A small door keeps fingers off the live power terminals of a servo drive. Measure from the front face, and from the left edge and lower end of its opening.
- Opening: 28.3 mm wide, 117.7 mm high, 16 mm deep, open to the left, where the wires leave.
- Hinge pins on both end walls, 2.2 mm thick, at 25.4 mm from the left and 2.6 mm behind the face; 1.2 mm long below, 1.8 mm above, each on a 0.3 mm shoulder.
- Catch pips on the same walls, 3.8 mm from the left and 12 mm behind the face: 0.8 mm high, 3 mm wide at the foot.
- Terminal block: comes to 7 mm behind the face and 3.3 mm from each end wall. Its live screw heads begin 8.3 mm from the left and 11.6 mm behind the face, between barriers 10 mm apart; a live link lies flat on its floor from 6 mm in. The wires' sleeves, 5.2 mm thick, come to 10.3 mm behind the face.
- Opened by hand to 90 degrees; goes on and off without tools.
- Flame-retardant, 40 °C air. 20,000 a year.

Hinge and catch both have to spring, so the door is one moulding in PC-ABS V0, and no loose parts are needed.

The plate is 1.6 mm thick with 0.3 mm of play at the ends, which the draft of door and opening widens to about 0.6 mm at the face. At each end an arm about 1.5 mm thick runs back in the 3.3 mm beside the terminal block. It has a 2.6 mm hole for the pip; the hinge eye, with a 2.4 mm hole, stands apart from it at the right edge. The pip reaches about 0.5 mm into the arm, which bends aside as the door shuts and springs back over it.

Round the hinge the plate's edge follows a 2.6 mm radius about the pin, so it turns without striking the opening. A rim 9.5 mm deep stiffens the left edge, stops short of the arms to leave them free, and lets the wires out behind it. Its depth keeps fingers off: a rim of 4 mm would stiffen the edge too, but leaves 12 mm open at the left, and the tip of the standard 12 mm test finger then passes between the barriers and touches the live screws 8.3 mm in. The 6.5 mm left open here still pass the wires' sleeves, which clear the rim by 0.8 mm, and the finger's tip stops about 5.6 mm in, short of the link at 6 mm and of the screws. Slides form the arms and the eyes.

The model, in CadQuery:

```python
"""Terminal cover, shut. x points out of the front face, which is at x = 22; y runs to the right, with the opening's left edge at y = 28; z runs up, with its lower end at z = 4.4."""

import math
import cadquery as cq

DRIVE_W = 85
FRONT_X = 22
FRONT_Y = 28
BAY_Y = 56.3
BAY_Z = (4.4, 122.1)
DOOR_T, DOOR_RIM, DOOR_PLAY = 1.6, 9.5, 0.3
DOOR_AXIS = (19.4, 53.4)
DOOR_PIN_D = 2.2
CATCH_AT = (10, 31.8)
CATCH_D = 2.4

DOOR_Y = (FRONT_Y + 0.3, BAY_Y - DOOR_PLAY)
DOOR_Z = (BAY_Z[0] + DOOR_PLAY, BAY_Z[1] - DOOR_PLAY)

(ax, ay), (cx, cy) = DOOR_AXIS, CATCH_AT
r, eye, back = FRONT_X - ax, cy - DOOR_Y[0], FRONT_X - DOOR_T

# the plate, rounded about the hinge
door = (
    cq.Workplane("XY", origin=(0, 0, DOOR_Z[0]))
    .moveTo(back, DOOR_Y[0])
    .lineTo(FRONT_X, DOOR_Y[0])
    .lineTo(FRONT_X, ay)
    .tangentArcPoint((back, ay + math.sqrt(r**2 - (back - ax) ** 2)), relative=False)
    .close()
    .extrude(DOOR_Z[1] - DOOR_Z[0])
)

for z in (DOOR_Z[0], DOOR_Z[1] - DOOR_T):  # a hinge eye and a sprung arm at each end
    arm = (
        cq.Workplane("XY", origin=(0, 0, z))
        .moveTo(cx, cy - eye)
        .lineTo(FRONT_X, cy - eye)
        .lineTo(FRONT_X, cy + eye + 2)
        .lineTo(cx, cy + eye)
        .threePointArc((cx - eye, cy), (cx, cy - eye))
        .close()
        .extrude(DOOR_T)
    )
    hinge = (
        cq.Workplane("XY", origin=(0, 0, z))
        .moveTo(ax, ay - r)
        .lineTo(FRONT_X, ay - r - 1)
        .lineTo(FRONT_X, ay)
        .threePointArc((ax, ay + r), (ax, ay - r))
        .close()
        .extrude(DOOR_T)
    )
    holes = (
        cq.Workplane("XY", origin=(0, 0, z))
        .moveTo(*CATCH_AT)
        .circle((CATCH_D + 0.2) / 2)
        .moveTo(*DOOR_AXIS)
        .circle((DOOR_PIN_D + 0.2) / 2)
        .extrude(DOOR_T)
    )
    door = door.union(arm).union(hinge).cut(holes)

# draft on the arms
outside = (
    cq.Workplane("XZ")
    .polyline([
        (cx - eye, DOOR_Z[0]),
        (FRONT_X + 0.1, DOOR_Z[0] + 0.15),
        (FRONT_X + 0.1, DOOR_Z[1] - 0.15),
        (cx - eye, DOOR_Z[1]),
    ])
    .close()
    .extrude(-DRIVE_W)
)
between = (DOOR_Z[0] + DOOR_T - 0.15, DOOR_Z[1] - DOOR_T + 0.15)
inside = (
    cq.Workplane("XZ")
    .polyline([
        (cx - eye, between[0]),
        (back - DOOR_T, between[0] + 0.15),
        (back - DOOR_T, between[1] - 0.15),
        (cx - eye, between[1]),
    ])
    .close()
    .extrude(-(ay - r - 2))
)
door = door.intersect(outside).cut(inside)

# the rim keeps fingers off the live link and screws; it comes after the cut between the arms, which would take it away
rim = (DOOR_Z[0] + 2 * DOOR_T, DOOR_Z[1] - 2 * DOOR_T)  # ends short of the sprung arms; the wires leave behind it
rim_depth = DOOR_RIM - DOOR_T
door = door.union(
    cq.Workplane("ZY", origin=(back, DOOR_Y[0] + DOOR_T / 2, (rim[0] + rim[1]) / 2))
    .rect(rim[1] - rim[0], DOOR_T)
    .extrude(rim_depth, taper=math.degrees(math.atan(0.1 / rim_depth)))
)

result = door
```
